Design the duct that surrounds one 40 mm propeller on a small indoor quadcopter. There are four on each craft, so 2,000 a year, and students must be able to replace one with a hexagon key.

Datum: the rotor axis and the top of the base plate, with 0° pointing outward from the craft. The plate is 1.5 mm thick and has six 2.1 mm holes at radius 23 mm, every 60° from 0°. Its ring is open inside radius 21 mm. Another plate lies 25 mm above, and the nearest rotor axis is 57.3 mm away. At the two front corners a hexagon standoff, 3.5 mm across flats, joins the plates 27.7 mm from the rotor axis, 8° off the inward direction.

A foam bumper 13.5 mm high lies on the base plate round the duct. The duct must hold it down and stop it turning. Walls and furniture strike mainly within 60° of the outward direction. The duct should bend and recover, and air enters from above. Every gram counts.

TPU 95A bends under a knock and springs back. At 2,000 a year it is worth a mould. The form is symmetrical about the outward line, so one cavity serves all four corners.

The bore is 42 mm, 1 mm clear of the blade tips, and opens into a bell mouth at the top. The wall is 1.5 mm within 60° of the outward line, where blows come, and 0.8 mm elsewhere to save mass.

Four bosses take thread-forming M2 screws from below: three along the thick wall and one opposite. Two 2 mm pegs in the remaining holes centre the duct. The bosses also key the foam. The lip, 50.6 mm across, starts 13.5 mm up and shuts the foam in. A groove cores it out from below.

Flutes 0.4 mm deep run up the bore in front of each boss and rib. The walls and the outsides of the bosses have half a degree of draft.

CAD program (CadQuery, mm):

```python
"""Duct. About the rotor axis, its foot at z = 0, the guard wall toward +x."""

import math
import cadquery as cq

PROPELLER_D = 40
TIP_CLEARANCE = 1
BORE_R = PROPELLER_D / 2 + TIP_CLEARANCE
PILOT_D = 1.6  # for the ducts' thread-forming screws
LEAD_IN = 0.3  # chamfer at the mouth of pilot holes, and on pegs
DUCT_H = 16.4
DUCT_WALL, GUARD_WALL = 0.8, 1.5  # the second is the wall where the blows come
GUARD_ANGLE = 60  # to each side of the outward line
LIP_R, LIP_ROUND, LIP_UNDERCUT = 25.3, 1.4, 0.2
LIP_GROOVE_R, LIP_GROOVE_DEPTH = 0.7, 2  # cores the lip out from below
BELL_START, BELL_ANGLE = 10, 45
BELL_WALL_ANGLE = 65  # of the wall's outside where it runs into the lip
DUCT_SCREW_ANGLES = (0, GUARD_ANGLE, 180, -GUARD_ANGLE)  # three along the thick wall, where the blows come, and one opposite
DUCT_SCREW_R, BOSS_D, BOSS_H, PILOT_DEPTH = 23, 4, 15.6, 11  # bosses, ribs and guard wall end inside the lip
DUCT_PEG_ANGLES = (120, -120)  # two pegs centre and clock the duct on its ring
PEG_D, PEG_LENGTH, PEG_RIB_W = 2, 1.4, 2.4
FLUTE_D, FLUTE_DEPTH = 4.5, 0.4  # upright band in the bore before each boss and rib
DRAFT = 0.5
BUMPER_H = 13.5
BUMPER_STRETCH = 0.2  # over the duct's guard wall and ribs; the bosses key it
BUMPER_RELIEF_R = 24.3
LEAN = math.tan(math.radians(DRAFT))


def polar(radius, angle):
    return cq.Vector(radius * math.cos(math.radians(angle)), radius * math.sin(math.radians(angle)))


def round_duct(radius, angles):
    return cq.Workplane("XY").pushPoints(
        [cq.Location(polar(radius, angle), cq.Vector(0, 0, 1), angle) for angle in angles]
    )


DUCT_BAND_ANGLES = DUCT_SCREW_ANGLES + DUCT_PEG_ANGLES

lip_centre = cq.Vector(LIP_R - LIP_ROUND, DUCT_H - LIP_ROUND)
mouth = lip_centre + polar(LIP_ROUND, 90 + BELL_ANGLE)
lip_top = lip_centre + polar(LIP_ROUND, (90 + BELL_ANGLE) / 2)
groove = cq.Vector(lip_centre.x - LIP_UNDERCUT, BUMPER_H + LIP_GROOVE_DEPTH - LIP_GROOVE_R)
groove_edge = cq.Vector(groove.x + LIP_GROOVE_R + LIP_UNDERCUT / 2, BUMPER_H)
hollow_start = groove + cq.Vector(LIP_GROOVE_R, 0)
hollow_end = groove + polar(LIP_GROOVE_R, 90 + BELL_WALL_ANGLE)
hollow = cq.Edge.makeTangentArc(hollow_start, hollow_start - groove_edge, hollow_end)
hollow_tangent = hollow.tangentAt(1)
guard_r, rib_r = BORE_R + GUARD_WALL, BUMPER_RELIEF_R + BUMPER_STRETCH

duct = (
    cq.Workplane("XZ")
    .moveTo(mouth.x, mouth.y)
    .threePointArc((lip_top.x, lip_top.y), (LIP_R, lip_centre.y))
    .lineTo(LIP_R - LIP_UNDERCUT, BUMPER_H)
    .lineTo(groove_edge.x, groove_edge.y)
    .lineTo(hollow_start.x, hollow_start.y)
    .tangentArcPoint((hollow_end.x, hollow_end.y), relative=False)
    .spline(
        [(BORE_R + DUCT_WALL + LEAN * BELL_START, BELL_START)],
        tangents=[(hollow_tangent.x, hollow_tangent.y), (-LEAN, -1)],
        includeCurrent=True,
    )
    .lineTo(BORE_R + DUCT_WALL, 0)
    .lineTo(0, 0)
    .lineTo(0, mouth.y)
    .close()
    .revolve(360, (0, 0), (0, 1))
)

guard = (
    cq.Workplane("XZ")
    .polyline([(BORE_R, 0), (guard_r, 0), (guard_r + LEAN * BOSS_H, BOSS_H), (BORE_R, BOSS_H)])
    .close()
    .revolve(2 * GUARD_ANGLE, (0, 0), (0, 1))
    .rotate((0, 0, 0), (0, 0, 1), -GUARD_ANGLE)
)
bosses = round_duct(DUCT_SCREW_R, DUCT_SCREW_ANGLES).eachpoint(
    cq.Solid.makeCone(BOSS_D / 2, BOSS_D / 2 + LEAN * BOSS_H, BOSS_H)
)
ribs = (
    round_duct(BORE_R, DUCT_PEG_ANGLES)
    .slot2D(2 * (rib_r - BORE_R), PEG_RIB_W)
    .extrude(BOSS_H, taper=-DRAFT)
)
pegs = (
    round_duct(DUCT_SCREW_R, DUCT_PEG_ANGLES)
    .circle(PEG_D / 2)
    .extrude(-PEG_LENGTH)
    .faces("<Z")
    .edges()
    .chamfer(LEAD_IN)
)
duct = duct.union(guard).union(bosses).union(ribs).union(pegs)

bore = (
    cq.Workplane("XZ")
    .moveTo(BORE_R, 0)
    .lineTo(BORE_R + LEAN * BELL_START, BELL_START)
    .spline(
        [(mouth.x, mouth.y)],
        tangents=[(LEAN, 1), (math.cos(math.radians(BELL_ANGLE)), math.sin(math.radians(BELL_ANGLE)))],
        includeCurrent=True,
    )
    .lineTo(mouth.x, DUCT_H)
    .lineTo(0, DUCT_H)
    .lineTo(0, 0)
    .close()
    .revolve(360, (0, 0), (0, 1))
)
flutes = round_duct(BORE_R + FLUTE_DEPTH - FLUTE_D / 2, DUCT_BAND_ANGLES).eachpoint(
    cq.Solid.makeCone(FLUTE_D / 2, FLUTE_D / 2 + LEAN * DUCT_H, DUCT_H)
)
pilots = round_duct(DUCT_SCREW_R, DUCT_SCREW_ANGLES).circle(PILOT_D / 2).extrude(PILOT_DEPTH)
lead_ins = round_duct(DUCT_SCREW_R, DUCT_SCREW_ANGLES).eachpoint(
    cq.Solid.makeCone(PILOT_D / 2 + LEAD_IN, PILOT_D / 2, LEAD_IN)
)

result = duct.cut(bore).cut(flutes).cut(pilots).cut(lead_ins)
```
